A 17 g electric motor sits in the open end of a toy gearbox and must not slide out backwards when the car falls; allow 100 g of shock, or 17 N. Everything is measured from the motor's front face: its rear face, 14.2 mm wide between the flats, lies 25 mm back, with a central boss 9.6 mm across; two hooks on opposite flats of the case, 17.4 mm apart, have their holding faces 1.5 mm back and are 3.5 mm long, 4 mm wide and 0.8 mm high; on one side the solder tabs leave 11.3 mm between them. Teachers take the motor out by hand, 6,000 of these retainers are needed each year, and the gearbox's end wall stands 3.5 mm in front of the datum.

The load is a straight pull from the motor's back to two hooks, so a U-shaped band does the work. Polycarbonate film of 0.8 mm springs over the hooks again and again where a brittle sheet would crack. It is blanked with a steel-rule die, since a laser browns and chars the edges of polycarbonate, and both legs are bent hot, a little past square, so that they press on the case.

The band is 9 mm wide and passes between the solder tabs. Each leg has a window of 4.1 by 4.6 mm, the hook's size plus 0.6 mm, which gives the motor 0.3 mm of play. The film bends most at the rear corners: 8.5 N × 2 mm on 0.96 mm³ is 18 MPa.

At the back a 10 mm hole clears the boss. It would cut the 9 mm band in two, so the film widens there to a ring 14.4 mm across, with 2.2 mm all round the hole. Lifting one leg frees the motor.

CAD program (OpenSCAD, mm):

```openscad
// Motor strap. A clear band round the motor's end, whose windows catch the case's two hooks.
//
// The motor's front face, from which the brief measures, lies at x = -28; the motor's back is toward -x.

$fn = 96;

COLLAR_FLAT = 8.7;
HOOK_X = -29.5;
HOOK_L = 3.5;
HOOK_W = 4;
HOOK_PLAY = 0.6;
STRAP_T = 0.8;
STRAP_W = 9;
STRAP_R = 1;
STRAP_END = -26.5;
STRAP_RING = 14.4;
STRAP_HOLE = 10;
MOTOR_L = 25;
MOTOR_FACE = -28;

back = MOTOR_FACE - MOTOR_L;
eps = 1;

// Rounded rectangle from x = 0, centred on y.
module rounded_rect(l, w, r) {
    translate([r, r - w / 2])
        offset(r = r)
            square([l - 2 * r, w - 2 * r]);
}

// The U of the band, seen from the side.
module side_profile() {
    difference() {
        translate([back - STRAP_T, 0])
            rounded_rect(60, 2 * (COLLAR_FLAT + STRAP_T), STRAP_R + STRAP_T);
        translate([back, 0])
            rounded_rect(70, 2 * COLLAR_FLAT, STRAP_R);
        translate([STRAP_END, -15])
            square([60, 30]);
    }
}

// The band with its ring and hole, seen along the motor's axis.
module end_profile() {
    difference() {
        union() {
            square([STRAP_W, 30], center = true);
            circle(d = STRAP_RING);
        }
        circle(d = STRAP_HOLE);
    }
}

module strap() {
    difference() {
        intersection() {
            rotate([90, 0, 0])
                linear_extrude(STRAP_RING + 2 * eps, center = true)
                    side_profile();
            translate([back - STRAP_T - eps, 0, 0])
                rotate([90, 0, 90])
                    linear_extrude(STRAP_END - back + STRAP_T + 2 * eps)
                        end_profile();
        }
        // Windows for the hooks
        translate([HOOK_X - HOOK_L / 2, 0, 0])
            cube([HOOK_L + HOOK_PLAY, HOOK_W + HOOK_PLAY, 30], center = true);
    }
}

strap();
```
